This part closes the front of a robot's wrist round the last gear unit, and clamps that unit in place.

Datum: the front of the unit's flange, forward plus. The flange is Ø78 and 7 mm thick. It lies at the bottom of a Ø78 bore, whose mouth is at +19. Behind the flange are eight M3 threads, 7 mm deep, on Ø68, the first at 22.5°; the flange has holes to match. The unit's body, Ø56, reaches +19, and its turning output, Ø45, reaches +21. From there a Ø45 neck turns in a 45 × 58 × 7 lip seal, which you must house. The tool flange, Ø64, begins at +31.

At 90° a 5 mm blade must enter from outside to set the zero. The brake can put 65 N m on the unit. Weight counts here. 400 a year.

Clamping comes first. Eight M3 screws at 3 kN each, with a friction of 0.12 on a 34 mm radius, hold 98 N m against the brake's 65. Their heads press on the metal with about 200 MPa, which 6061-T6 stands, so the part can be light aluminium.

It is a ring of Ø77.9, which slides into the 78 mm bore, and 30 mm long, 1 mm short of the tool flange. Standard 30 mm screws would be too short from the front face, so the heads sink 13 mm. That leaves 6 mm of thread, twice the screw's diameter.

Inside, a Ø57 bore clears the gear unit up to +21. A 2 mm shoulder of Ø52 follows, and the seal's Ø58 seat takes the last 7 mm. Between that seat and the counterbores 1.7 mm of wall is left. A 5 mm notch in the rim takes the blade. The ring is turned, then drilled and notched on the mill.

The model, in FreeCAD:

```python
"""Nose cap."""

import math

import FreeCAD as App
import Part
from FreeCAD import Vector

LEAD = 0.5  # lead-in chamfer of seats and spigots
SEAT_FIT = 0.08
CLEAR = {3: 3.4, 4: 4.5, 5: 5.5, 6: 6.6, 8: 9, 10: 11}
NOTCH_W = 5


def polar(radius, degrees):
    return radius * math.cos(math.radians(degrees)), radius * math.sin(math.radians(degrees))


def ring(pcd, count):
    """Points on a pitch circle; they straddle the x axis."""
    return tuple(polar(pcd / 2, 180 / count + 360 * k / count) for k in range(count))


J6_FLANGE = (78, 7)  # diameter, thickness
J6_FRONT = (56, 26)  # body before the seat: diameter, length
J6_SCREWS = (68, 8, 3)  # pitch circle, count, thread

CAP_END = 79
J6_SEAT_X = 42
FLANGE_SEAL = (45, 58, 7)


def stepped(start, *steps):
    """A profile from (diameter, height of its upper end) steps."""
    points = []
    for d, top in steps:
        points += [(d, start), (d, top)]
        start = top
    return tuple(points)


NOSE_CAP_X = J6_SEAT_X + J6_FLANGE[1]
NOSE_CAP_L = CAP_END - NOSE_CAP_X
NOSE_CAP = (stepped(0, (J6_FLANGE[0] - SEAT_FIT, NOSE_CAP_L)),
            stepped(0, (J6_FRONT[0] + 1, NOSE_CAP_L - FLANGE_SEAL[2] - 2),
                    (FLANGE_SEAL[1] - 6, NOSE_CAP_L - FLANGE_SEAL[2]),
                    (FLANGE_SEAL[1], NOSE_CAP_L)))
COUNTERBORE = (6.5, 13)  # diameter, depth


def chamfered(points, size=LEAD):
    """A closed (diameter, height) outline, anticlockwise, with its outside corners broken."""
    out = []
    for before, here, after in zip((points[-1], *points[:-1]), points, (*points[1:], points[0])):
        a, b, c = (Vector(d / 2, z, 0) for d, z in (before, here, after))
        if (b - a).cross(c - b).z > 0:
            cut = min(size, 0.4 * (b - a).Length, 0.4 * (c - b).Length)
            out += [(2 * p.x, p.y) for p in (b + (a - b).normalize() * cut, b + (c - b).normalize() * cut)]
        else:
            out.append(here)
    return out


def outline(profile, lead=LEAD):
    outer, inner = profile
    return chamfered((*outer, *inner[::-1]), lead)


def turn(points):
    """Revolves a (diameter, height) outline about the z axis."""
    section = [Vector(d / 2, 0, z) for d, z in points]
    face = Part.Face(Part.makePolygon(section + section[:1]))
    return face.revolve(Vector(0, 0, 0), Vector(0, 0, 1), 360)


def notch(root, top, length=5, width=NOTCH_W):
    """A zero notch in a rim. Each axis has one on both sides of its joint, and stands at zero when a 5 mm blade enters both."""
    r = width / 2
    end = root + 4 * NOTCH_W
    left, right = Vector(-r, root + r, top), Vector(r, root + r, top)
    arc = Part.Arc(left, Vector(0, root, top), right).toShape()
    sides = Part.makePolygon([right, Vector(r, end, top), Vector(-r, end, top), left])
    return Part.Face(Part.Wire([arc] + sides.Edges)).extrude(Vector(0, 0, -length))


piece = turn(outline(NOSE_CAP))
piece = piece.cut(notch(J6_FLANGE[0] / 2 - 4, NOSE_CAP_L))

pcd, count, thread = J6_SCREWS
d, depth = COUNTERBORE
for x, y in ring(pcd, count):
    piece = piece.cut(Part.makeCylinder(CLEAR[thread] / 2, NOSE_CAP_L + 2, Vector(x, y, -1)))
    piece = piece.cut(Part.makeCylinder(d / 2, depth + 1, Vector(x, y, NOSE_CAP_L - depth)))

result = piece
Part.show(result)
```
